A laser scanner stands on the bumper plate at the foot of a truck's mast, on the far side. It needs cover from falling dirt and pallet corners, but nothing may come into its view. x is along the truck, y outward from its centre, z above the floor, in mm.

- Scanner: x = 172 to 248, y = 397 to 473, z = 58 to 153. It looks outward between z = 122 and 143.
- Truck's side plate: face at y = 390, from x = 168 on, with M5 threads at x = 257 and 274, z = 148.
- Battery door: 3 thick, on the side plate's face from x = 178 on and z = 178 up. It comes off outward, over the cover.
- Bumper plate's edge: y = 478. The cover must not stand out past it.
- A guard below the view ends at z = 122. The screws have to be driven from outside, with the scanner in place.
- 200 a year.

I make the roof as a bent hood of 3 mm S235, open at both ends, with one flange on the truck and one lip outside. It is laser cut and takes two bends.

The top is at z = 176, so 20 mm stays free over the scanner, and 2 under the battery door. The outer lip comes down to 156. That is 3 above the scanner's top and 13 above its view, yet it stiffens the edge that a pallet would hit. The lip's outer face is at y = 478, level with the bumper plate.

The inner flange reaches down to z = 136, where the truck blocks the view anyway. It lies on the side plate from x = 168 on; its first 34 have no plate behind them. Its two 5.5 holes sit past the scanner's end. A key reaches them straight from outside, through the opening below the lip.

The roof is 150 long, from x = 134 to 284, and covers the scanner with 36 to 38 to spare at each end. Both screws are near one end, so the other end hangs free.

The model, in OpenSCAD:

```openscad
// Scanner roof far.

$fn = 96;

HALF = 390;
BUMPER_HALF = 478;
GUARD_X = [134, 284];
GUARD_TOP = 176;
ROOF_SCREWS = [[257, 148], [274, 148]];
CLEAR_5 = 5.5;

t = 3;             // sheet thickness
r = 3;             // inner bend radius
wall_bottom = 136;
lip_bottom = 156;
eps = 0.01;

// A block with round upper corners, about the centres of the two bends.
module arch(radius, bottom) {
    left = HALF + t + r;
    right = BUMPER_HALF - t - r;
    hull() {
        for (y = [left, right])
            translate([y, GUARD_TOP - t - r]) circle(radius);
        translate([left - radius, bottom])
            square([right - left + 2 * radius, 1]);
    }
}

// The section of the bent sheet.
module strip() {
    difference() {
        arch(r + t, wall_bottom);
        arch(r, wall_bottom - 1);
        translate([BUMPER_HALF - t - 1, wall_bottom - 1])
            square([t + 2, lip_bottom - wall_bottom + 1]);
    }
}

module roof() {
    difference() {
        translate([GUARD_X[0], 0, 0])
            rotate([90, 0, 90])
                linear_extrude(height = GUARD_X[1] - GUARD_X[0])
                    strip();
        for (p = ROOF_SCREWS)
            translate([p[0], HALF - eps, p[1]])
                rotate([-90, 0, 0])
                    cylinder(d = CLEAR_5, h = t + 2 * eps);
    }
}

roof();
```
